- This is the hard outer body of the last segment of a robot hand's longest finger; 1,000 a year.
- Datum: the joint behind it. X points to the fingertip, Y to the gripping side, Z across.
- Inside: a metal tang 6.4 mm wide, from Y −2.9 to 1.5, ending at X 17. The shell has to be held on it.
- Outside: a rubber tip covers the back from X 33.9 and the gripping side from about X 10. Its hollow measures:
  - X 12: Y −5.6 to 4.4, 9.8 wide
  - X 31.4: Y −4.6 to 3.8, 9.0 wide
  - X 43.4: Y −3.2 to 2.2, 6.4 wide, where a dome 3 mm deep begins
- Behind: the previous segment's shell ends in a 4 mm radius round a point 0.6 mm to the back of the joint. This part turns 81° past it, towards the gripping side.
- Load: 10 N towards the back at X 42.4.

The shell passes the fingertip's load into a short tang, and most of its front end disappears under rubber. Moulded PC-ABS gives the visible back a clean face, but for a strip beside the rubber, since its wall is thinned as below, and the gate can hide at the tip, under the rubber.

A socket with 0.06 mm of room per side at its floor, opening by 0.5° for the slide, takes the tang and a film of adhesive. A ledge at X 17 stops the tang and so sets the finger's length. Between X 5 and 17 the socket resists 10 × 31 = 310 N mm, which is two reactions of about 40 N, 8 mm apart.

Past the tang the hollow narrows and runs on to X 43.4. Without it the plastic would be over 8 mm thick there, slow to cool and prone to sink. With it alone, the wall under the visible back would be 3.7 to 4.8 mm thick, where PC-ABS wants 3.5 mm at most, and it fills from the tip through less than 2 mm: that face would be likely to sink. Two channels therefore deepen the hollow towards the back, from the mouth to X 30.9, and leave a wall of 1.9 to 2.6 mm. They stop 3 mm short of the rubber, so as not to pinch the plastic that comes from the tip. On that strip the wall stays 3.9 mm thick, and a slight sink may still show. The rib between them is 0.8 mm thick at the mouth and 1.2 mm at its far end, so that the core draws out. It bears the tang together with a shoulder on each side. At the mouth these three are 1.7 mm wide in all; 40 N, falling to nothing over 6 mm, presses them there at 2 × 40 / 6 / 1.7 = 8 MPa, and PC-ABS yields near 50 MPa. The rear mouth is hollowed to 4.8 mm round the joint, so it passes the neighbouring shell, and is cut back further on the gripping side for the fold.

The model, in build123d:

```python
"""Long end shell."""

import functools
import math
from bisect import bisect
from itertools import accumulate
from build123d import *

DRAFT = 1
FINGERS = {"index": (-26.2, 136.7, -2, 47), "middle": (-6.9, 137.1, 0, 50.4),
           "ring": (12.3, 136.6, 3, 47), "little": (31.6, 135.1, 6, 38)}
FORK_W = 6.4
END_MOUTH = [(-6, -12, 1), (3.5, -12, 1), (0.2, -0.4, 4.8), (6.2, 2.4, -1.2), (8.8, 9.6, 1), (-6, 9.6, 1)]
TANG, TANG_END, TANG_PLAY = (-2.9, 1.5), 17, 0.06
TIP_LENGTH = {47: 16.5, 50.4: 16.5, 38: 13.5}  # rubber on the back, by the length of the end segment


def polar(radius, angle, about=(0, 0)):
    return about[0] + radius * math.cos(math.radians(angle)), about[1] + radius * math.sin(math.radians(angle))


def lobes(*circles):
    """The face inside a band laid anticlockwise round circles (x, y, r); a negative r is a hollow, 0 a corner."""
    lines, edges = [], []
    for (x0, y0, r0), (x1, y1, r1) in zip(circles, circles[1:] + circles[:1]):
        out = math.degrees(math.atan2(y1 - y0, x1 - x0) - math.acos((r0 - r1) / math.hypot(x1 - x0, y1 - y0)))
        lines.append((polar(r0, out, (x0, y0)), polar(r1, out, (x1, y1)), out))
    for (x, y, r), before, after in zip(circles, lines[-1:] + lines, lines):
        if r:
            turn = (after[2] - before[2]) % 360 - (360 if r < 0 else 0)
            edges.append(Edge.make_three_point_arc(before[1], polar(r, before[2] + turn / 2, (x, y)), after[0]))
        edges.append(Edge.make_line(after[0], after[1]))
    face = Face(Wire(edges))
    return face if face.normal_at().Z > 0 else -face


def outline(corners):
    """The face inside corners (x, y, radius), listed anticlockwise."""
    circles = []
    for before, (x, y, r), after in zip(corners[-1:] + corners, corners, corners[1:] + corners[:1]):
        come = math.atan2(y - before[1], x - before[0])
        turn = (math.atan2(after[1] - y, after[0] - x) - come + math.pi) % math.tau - math.pi
        r = math.copysign(r, turn)
        circles.append((*polar(r / math.cos(turn / 2), math.degrees(come + turn / 2) + 90, (x, y)), r))
    return lobes(*circles)


def window(x0, x1, y0, y1, radius=0):
    return outline([(x0, y0, radius), (x1, y0, radius), (x1, y1, radius), (x0, y1, radius)])


def drafted(circles, grows=False, angle=DRAFT):
    """A prism along Z on lobes, which tapers both ways from a parting at z = 0; one that is taken away grows instead."""
    slope = math.tan(math.radians(angle)) * (1 if grows else -1)
    return Solid.make_loft([Pos(Z=z) * lobes(*[(x, y, r + slope * abs(z)) for x, y, r in circles]).outer_wire() for z in (-12, 0, 12)], ruled=True)


def section(x, y0, y1, z0, z1, above, below, slope, side, sunk, spans):
    """The outline across X at x. Fullness 2 is an ellipse, 6 nearly square; both halves lean in from z = 0 by slope, the draft."""
    y, half, mid, edges = (y0 + y1) / 2, (y1 - y0) / 2, -side * sunk, []
    for high, power in ((z1 - mid, above), (z0 - mid, below)):
        lean = slope * abs(high)
        turns = [k * math.pi / 400 for k in range(401)]
        rise = [abs(math.sin(t)) ** (2 / power) if 0 < k < 400 else 0 for k, t in enumerate(turns)]
        fine = [(x, y + (half - lean * r) * math.copysign(abs(math.cos(t)) ** (2 / power), math.cos(t)), mid + high * r) for t, r in zip(turns, rise)]
        run = [0, *accumulate(map(math.dist, fine, fine[1:]))]
        spots = [(bisect(run, s := run[-1] * k / spans) - 1, s) for k in range(1, spans)]
        inner = [[a + (b - a) * (s - run[i]) / (run[i + 1] - run[i]) for a, b in zip(fine[i], fine[i + 1])] for i, s in spots]
        ways = [Vector(0, -lean, sign * high).normalized() * (run[-1] / spans) for sign in (1, -1)]
        edges.append(Edge.make_spline([Vector(*p) for p in (fine[0], *inner, fine[-1])], ways, parameters=list(range(spans + 1)), scale=False))
    return Wire([edges[side < 0], Edge.make_line((x, y0, mid), (x, y1, mid))] if side else edges)


def even(rows, count):
    """Rows at even steps, on curves that pass through the given ones and never overshoot them."""
    steps = [math.hypot(b[0] - a[0], max(abs(v - u) for u, v in zip(a[1:5], b[1:5]))) for a, b in zip(rows, rows[1:])]
    rates = [[(v - u) / h for u, v in zip(a, b)] for a, b, h in zip(rows, rows[1:], steps)]
    slopes = [rates[0], *([2 * p * q / (p + q) if p * q > 0 else 0 for p, q in zip(a, b)] for a, b in zip(rates, rates[1:])), rates[-1]]
    out = []
    for i in range(count):
        s, k = i * sum(steps) / (count - 1), 0
        while k < len(steps) - 1 and s > steps[k]:
            s, k = s - steps[k], k + 1
        t, h = s / steps[k], steps[k]
        out.append([(1 + 2 * t) * (1 - t) ** 2 * a + t * (1 - t) ** 2 * h * p + t * t * (3 - 2 * t) * b + t * t * (t - 1) * h * q
                    for a, b, p, q in zip(rows[k], rows[k + 1], slopes[k], slopes[k + 1])])
    return out


def body(rows, wall=0, dome=0, side=0, past=0, count=10, spans=10, at=Plane.XY):
    """A smooth solid along X through rows, or what lies a wall inside it (outside, if negative). dome rounds the far end over
    that depth; side keeps one half; past carries it beyond its open ends and its parting."""
    rows = [(*r[:5], *(r[5] if isinstance(r[5], tuple) else (r[5], r[5]))) for r in rows]
    near = [(rows[max(k - 1, 0)], rows[min(k + 1, len(rows) - 1)]) for k in range(len(rows))]
    rows = [[r[0], *(r[i] + wall * math.hypot(1, (b[i] - a[i]) / (b[0] - a[0])) * (1 if i % 2 else -1) for i in range(1, 5)), *r[5:]]
            for r, (a, b) in zip(rows, near)]
    rows[0][0] -= past
    if dome:
        x, y0, y1, z0, z1, *full = rows.pop()
        y = (y0 + y1) / 2
        rows += [[x - dome * (1 - math.sqrt(1 - f * f)), y + (y0 - y) * f, y + (y1 - y) * f, z0 * f, z1 * f, *full]
                 for f in (1, 0.95, 0.85, 0.7, 0.5, 0.3, 0.12)]
    else:
        rows[-1][0] += past
    return Solid.make_loft([at * section(*r, math.tan(math.radians(1.5)), side, past, spans) for r in even(rows, count)])


def limb(rows, wall=0, **form):
    """The skin of a digit, alike on both sides: rows are (along, back, front, half width, fullness)."""
    return body([(x, y0, y1, -w, w, n) for x, y0, y1, w, n in rows], wall, **form)


def tip_zone(length):
    """Where the rubber lies on an end segment: over the tip, and down the side that grips."""
    with BuildPart() as zone:
        extrude(outline([(length - TIP_LENGTH[length], -10, 0), (length + 2, -10, 0), (length + 2, 10, 0), (11.5, 10, 0), (8, -1.4, 2.5),
                         (length - TIP_LENGTH[length] - 0.6, -2, 4.8)]), 10, both=True)
    return zone.part


@functools.cache
def tip_seat(length):
    return limb([(1, -6.4, 5, 5.4, 3.2), (12, -5.6, 4.4, 4.9, 3), (length - 19, -4.6, 3.8, 4.5, 2.8), (length - 4, -3.2, 2.2, 3.2, 2.6)], dome=3, count=22)


def end_shell_outside(length):
    with BuildPart() as outside:
        add(limb([(2, -8.4, 6, 6.8, 3.4), (10, -7.2, 5.2, 5.8, 3.2), (length - 12, -5.5, 4.6, 5.45, 2.9)]))
        add(tip_zone(length), mode=Mode.SUBTRACT)
        add(tip_seat(length))
        add(drafted(END_MOUTH, grows=True), mode=Mode.SUBTRACT)
    return outside.part


def end_shell_room(length):
    back, front = TANG
    half = FORK_W / 2 + TANG_PLAY
    with BuildPart() as room:
        extrude(Plane.YZ.offset(TANG_END) * window(back - TANG_PLAY, front + TANG_PLAY, -half, half), -TANG_END, taper=-0.5)
        for x, w, h in ((TANG_END, 2.8, 2), (length - 7, 1.3, 0.9)):
            with BuildSketch(Plane.YZ.offset(x)):
                add(window(-0.6 - h, -0.6 + h, -w, w, 0.8))
        loft(ruled=True)
        for side in (1, -1):  # two channels thin the wall under the visible back; the rib between them bears the tang
            for x, floor, z, w in ((4, -5.45, 1.6, 1.2), (length - TIP_LENGTH[length] - 3, -3.8, 1.2, 0.6)):
                with BuildSketch(Plane.YZ.offset(x)):
                    add(window(floor, -1.2, side * z - w, side * z + w, 0.4))
            loft(ruled=True)
    return room.part


length = FINGERS["middle"][3]

with BuildPart() as shell:
    add(end_shell_outside(length))
    add(end_shell_room(length), mode=Mode.SUBTRACT)

result = shell.part
```
